- Upper half of the water passage for a slanted thruster in the starboard bow of an underwater vehicle. Turned over, the same piece serves the port side's lower half.
- Datum: vehicle centre in the seam plane; x forward, y to port, z up.
- Thruster: centre (192, -322, 0), axis level, running 30 degrees toward the centre line as it goes forward. Duct 96 mm across, propeller 76.
- Its mount is 42 mm wide, with its face 51 mm inboard of the axis. A 6 mm cable leaves inboard and downward, 28 mm ahead.
- Hull skin, 2.8 mm thick: its outline at the seam passes (350, -267), (262, -355), (148, -415) and (104, -380). The piece follows its inner surface, which is supplied.
- A lamp lies at y -178, from x 351 to 411, in a clamp 40 mm wide.
- Flooded with sea water; only the flow loads it.
- 20 a year.

The passage has to leave a curved skin aslant at both ends. That shape suits powder-printed PA12, which needs no mould for 20 pieces.

The bore is 100 mm round the duct, with a 2 mm wall. Carried straight on, it would run into the lamp. So it bends on a 120 mm radius until it lies 8 degrees off the long axis, and leaves the hull sooner. The aft mouth narrows to 85 mm, still wider than the propeller. But it lies 8 mm further outboard, so on the inboard side its edge covers the outer 3.5 mm of the propeller's disc.

The piece ends at the seam, so the skins can part. Its outside follows the skin with 0.1 mm for glue. Windows on the inboard side clear the mount and the cable. Where the wall meets the skin at a slant it would run out to a feather, so the mouths' edges are rounded by 0.5 mm.

CAD program (CadQuery, mm):

```python
"""Bow tunnel right."""

import math
import cadquery as cq

WALL = 2.8
DRAFT = 0.055
SKIRT = 12
CROWN, CROWN_FLAT, CROWN_BEND, CROWN_SLOPE = 132 + WALL, 141, 150, 0.38
RIM = [  # the saucer's port outline at the seam, bow to stern: x, y, width of the rounded shoulder
    (438, 0, 30), (434, 62, 28), (424, 118, 26), (409, 163, 24), (388, 207, 26), (350, 267, 34), (300, 323, 40), (262, 355, 42), (219, 384, 42), (178, 407, 38), (148, 415, 34), (122, 406, 31),
    (104, 380, 28), (82, 351, 24), (56, 330, 17), (28, 319, 12), (0, 315, 11), (-28, 319, 12), (-58, 329, 17), (-84, 349, 24), (-101, 373, 28), (-117, 397, 30), (-141, 406, 34), (-172, 397, 38),
    (-224, 370, 42), (-267, 344, 38), (-286, 318, 34), (-284, 285, 34), (-267, 244, 36), (-248, 208, 42), (-229, 172, 48), (-219, 134, 54), (-220, 90, 58), (-224, 45, 60), (-226, 0, 60)]
SHOULDER_POWER = 2.4
SCOOP_Y, SCOOP_Z, SCOOP_FLOOR, SCOOP_RISE, SCOOP_NARROW = 410, 22, 125, 1.05, 1.8  # the hollow above each handle
TUNNEL_X, TUNNEL_Y, TUNNEL_ANGLE, TUNNEL_R, LINER, BOND = 192, 322, 30, 50, 2, 0.1
MOUTH_R, MOUTH_OUT, TAPER = 42.5, 8, (-62, -32, 40)  # the aft mouth is narrower than the middle, and lies further out; the fore mouth keeps the full bore
BOW_KNEE, BOW_BEND, BOW_MOUTH_ANGLE = 92, 120, 8
LINER_EDGE = 0.5  # where the walls meet the shell aslant their ends are rounded
CABLE_Z = 28
BRACKET_W = 42
Z = cq.Vector(0, 0, 1)


def polar(r, angle, z=0):
    return cq.Vector(r * math.cos(math.radians(angle)), r * math.sin(math.radians(angle)), z)


def blend(a, b, k):
    """The lesser of two heights, rounded over k."""
    return min(a, b) - max(1 - abs(a - b) / k, 0) ** 3 * k / 6


def crown(x, y):
    """Height of the saucer's top: a flat, a bend and a cone, scooped out at the handles."""
    t = max(math.hypot(x, y) - CROWN_FLAT, 0) / CROWN_BEND
    z = CROWN - CROWN_SLOPE * CROWN_BEND * (t ** 3 - t ** 4 / 2 if t < 1 else t - 0.5)
    z = blend(z, SCOOP_Z - SCOOP_RISE * blend(0, SCOOP_FLOOR - math.hypot(SCOOP_NARROW * x, SCOOP_Y - abs(y)), 30), 52)
    return CROWN + (z - CROWN) * (1 - max(1 - 6 * t, 0) ** 2) ** 2


def running(steps):
    """Running totals, from 0."""
    totals = [0]
    for step in steps:
        totals.append(totals[-1] + step)
    return totals


def between(values, run, s):
    low, high = 0, len(run)
    while low < high:
        middle = (low + high) // 2
        if s < run[middle]:
            high = middle
        else:
            low = middle + 1
    k = min(max(low, 1), len(run) - 1)
    return values[k - 1] + (values[k] - values[k - 1]) * ((s - run[k - 1]) / (run[k] - run[k - 1]))


def spaced(line, count, weight):
    """Points along a fine line, closer together where it bends."""
    run = running((b - a).Length for a, b in zip(line, line[1:]))
    marks = [run[-1] * k / (5 * count) for k in range(5 * count + 1)]
    even = [between(line, run, s) for s in marks]
    ways = [(b - a).normalized() for a, b in zip(even, even[1:])]
    turns = [(ways[min(k + 1, len(ways) - 1)] - ways[max(k - 1, 0)]).Length / 2 for k in range(len(ways))]
    eased = [sum(turns[j] * (8 - abs(j - k)) for j in range(max(k - 7, 0), min(k + 8, len(turns)))) / 64 for k in range(len(turns))]
    cost = running(marks[1] + weight * turn for turn in eased)
    return [between(line, run, between(marks, cost, cost[-1] * k / (count - 1))) for k in range(count)]


def all_round(half):
    return half + [cq.Vector(p.x, -p.y, p.z) for p in half[-2:0:-1]]


def saucer_ribs():
    """Radial sections of the saucer's starboard half, from the rim over the shoulder to the flat of the crown."""
    outline = cq.Edge.makeSpline(all_round([cq.Vector(x, -y, w) for x, y, w in RIM[::-1]]), periodic=True).positions([k / 1000 for k in range(1000)])
    rim = [complex(p.x, p.y) for p in outline]
    inward = [1j * (chord := sum(rim[i + k] - rim[i - k] for k in range(1, 20))) / abs(chord) for i in range(501)]
    highs = [crown((q := p + way * at.z).real, q.imag) for p, way, at in zip(rim, inward, outline)]
    bearing = lambda p: math.degrees(math.atan2(abs(p.imag), -p.real))
    bearings = [bearing(complex(p.x, p.y)) for p in spaced([cq.Vector(p.real, p.imag, 0) for p in rim[:501]], 81, 18)]
    ribs = [[] for _ in bearings]
    for rise in [-1] + [math.sin(k * math.pi / 120) for k in range(61)]:
        inset = 1 - math.sqrt(1 - max(rise, 0) ** SHOULDER_POWER)
        contour = [p + way * (at.z * inset + DRAFT * rise * (high if rise > 0 else SKIRT)) for p, way, at, high in zip(rim, inward, outline, highs)]
        turns, radii = [bearing(p) for p in contour], [abs(p) for p in contour]
        for rib, turn in zip(ribs, bearings):
            p = polar(between(radii, turns, turn), 180 + turn)
            rib.append(cq.Vector(p.x, p.y, rise * (crown(p.x, p.y) if rise > 0 else SKIRT)))
    for rib, turn in zip(ribs, bearings):
        edge = math.hypot(rib[-1].x, rib[-1].y)
        rib += [cq.Vector((p := polar(edge + (CROWN_FLAT - edge) * k / 80, 180 + turn)).x, p.y, crown(p.x, p.y)) for k in range(1, 81)]
    return [spaced(rib, 26, 40) for rib in ribs]


def saucer_contours(wall):
    """The contours that join the ribs; with a wall, those of the face that lies so far inside."""
    rings, wires = [all_round(list(points)) for points in zip(*saucer_ribs())], []
    for k, level in enumerate(rings):
        below, above = rings[max(k - 1, 0)], rings[min(k + 1, len(rings) - 1)]
        points = [p - (level[(i + 1) % len(level)] - level[i - 1]).cross(above[i] - below[i]).normalized() * wall for i, p in enumerate(level)]
        if k in (0, len(rings) - 1):
            points = [cq.Vector(p.x, p.y, CROWN - wall if k else -SKIRT) for p in points]
        wires.append(cq.Wire.assembleEdges([cq.Edge.makeSpline(points, periodic=True, parameters=list(range(len(points) + 1)))]))
    return wires


def tunnel_plane(t, out=0):
    """Across the port bow tunnel, t along it from its thruster."""
    way = polar(1, -TUNNEL_ANGLE)
    return cq.Plane(cq.Vector(TUNNEL_X, TUNNEL_Y, 0) + way * t + polar(out, 90 - TUNNEL_ANGLE), xDir=Z * -1, normal=way)


def bow_mouth():
    """The axis of the bow tunnel ahead of its thruster."""
    reach = BOW_BEND * math.tan(math.radians(TUNNEL_ANGLE - BOW_MOUTH_ANGLE) / 2)
    knee = tunnel_plane(BOW_KNEE).origin
    start, bend = tunnel_plane(TAPER[2]).origin, tunnel_plane(BOW_KNEE - reach).origin
    straight, end = knee + polar(reach, -BOW_MOUTH_ANGLE), knee + polar(150, -BOW_MOUTH_ANGLE)
    return (
        cq.Workplane("XY")
        .moveTo(start.x, start.y)
        .lineTo(bend.x, bend.y)
        .tangentArcPoint((straight.x, straight.y), relative=False)
        .lineTo(end.x, end.y)
        .wire()
    )


def tunnel(wall):
    """The port tunnel through the bow."""
    rows = [(-150, MOUTH_OUT, MOUTH_R), (TAPER[0], MOUTH_OUT, MOUTH_R), (TAPER[1], 0, TUNNEL_R), (TAPER[2], 0, TUNNEL_R)]
    circles = [cq.Workplane(tunnel_plane(t, out)).circle(r + wall).val() for t, out, r in rows]
    mouth = cq.Workplane(tunnel_plane(TAPER[2])).circle(TUNNEL_R + wall).sweep(bow_mouth())
    return cq.Workplane(obj=cq.Solid.makeLoft(circles, True)).union(mouth)


def tunnel_half():
    """Half of a port tunnel's wall, trimmed to the inside of the shell, with a window for the thruster's bracket and cable."""
    windows = (
        cq.Workplane(cq.Plane(tunnel_plane(0).origin, xDir=polar(1, -TUNNEL_ANGLE), normal=Z))
        .center(0, -TUNNEL_R)
        .box(BRACKET_W + 10, 30, 52)
        .center(CABLE_Z, 8)
        .box(16, 30, 2 * TUNNEL_R)
    )
    bore = tunnel(0)
    inside = cq.Workplane(obj=cq.Solid.makeLoft(saucer_contours(WALL + BOND)))
    lower = cq.Workplane("XY").box(2000, 2000, 200).translate((0, 0, -100))
    part = tunnel(LINER).cut(lower).intersect(inside).cut(bore).cut(windows)

    skins = [*inside.shells().vals(), *bore.shells().vals()]

    def at_mouth(edge):
        p = cq.Vertex.makeVertex(*edge.positionAt(0.45).toTuple())
        return all(skin.distance(p) < 0.01 for skin in skins)

    return part.edges().filter(at_mouth).fillet(LINER_EDGE)  # no feather edge at the mouths; the bond's bead fills the nick


result = tunnel_half().mirror("XZ")
```
